Windows in the flooded nylon skin of a small underwater vehicle are each to be closed flush by a removable plate, which also keys the skin to a ring beneath it. Each window is 24.3 mm long along the hull and spans 70.4° with 1.5 mm corners; the skin's outside radius is 41 mm, and the ring's is 38.4 mm, with 4.2 mm of nylon that can be drilled to suit and a pressure tube close behind that must not be touched. Twenty plates a year see sea water to 300 m, equal pressure on both faces, and no load beyond flow and handling.

The plate fills the space between ring and skin line, so it is 2.6 mm thick, 24 mm long and 70° round, with 0.15 mm of gap at its edges. Sintered PA12 matches the skin, so both shrink alike in cold water, and the curve needs no tool.

A thin sintered plate seldom comes out perfectly curved. Twelve 1.7 mm thread-forming screws pull it down: three along each end of the arc, and six more in two rows between them, about 11 mm apart round the hull.

The heads sit in 3.4 mm counterbores that leave 1.2 mm of plate beneath and bring them level with the skin. A 5 mm screw then bites 3.8 mm into the ring and ends 0.4 mm short of its bore, clear of the tube.

CAD program (CadQuery, mm):

```python
"""Flank plate."""

import cadquery as cq

SLIDE = 0.2  # play on each side of a sintered fit
FORMING = {1.7: (1.3, 1.9, 3.4), 2.2: (1.7, 2.4, 4.6)}
HULL_R, HULL_WALL = 41, 2.4
HULL_BORE_R = HULL_R - HULL_WALL
SLEEVE_R = HULL_BORE_R - SLIDE
PLATE_W = 24
PLATE_ARC = 70
PLATE_SCREWS = [(dx, a) for dx in (-9.5, 0, 9.5) for a in (-31.4, 31.4)] + [(dx, a) for dx in (-9.5, 9.5) for a in (-15.7, 0, 15.7)]
SMALL_SEAT_R = 39.6


def screw_seat(clear, head, depth, above=5):
    """A clearance hole under the seat, and a counterbore over it."""
    seat_plane = cq.Workplane("XZ", origin=(0, SMALL_SEAT_R, 0))
    counterbore = seat_plane.circle(head / 2).extrude(-above)
    return seat_plane.circle(clear / 2).extrude(depth).union(counterbore)


plate = (
    cq.Workplane("XY")
    .moveTo(-PLATE_W / 2, SLEEVE_R)
    .rect(PLATE_W, HULL_R - SLEEVE_R, centered=False)
    .revolve(PLATE_ARC, (0, 0, 0), (1, 0, 0))
    .rotate((0, 0, 0), (1, 0, 0), -PLATE_ARC / 2)
    .edges("%LINE and (not |X)")
    .fillet(1.5)
)

seat = screw_seat(*FORMING[1.7][1:], 2)
for dx, a in PLATE_SCREWS:
    plate = plate.cut(seat.rotate((0, 0, 0), (1, 0, 0), a).translate((dx, 0, 0)))

result = plate
```
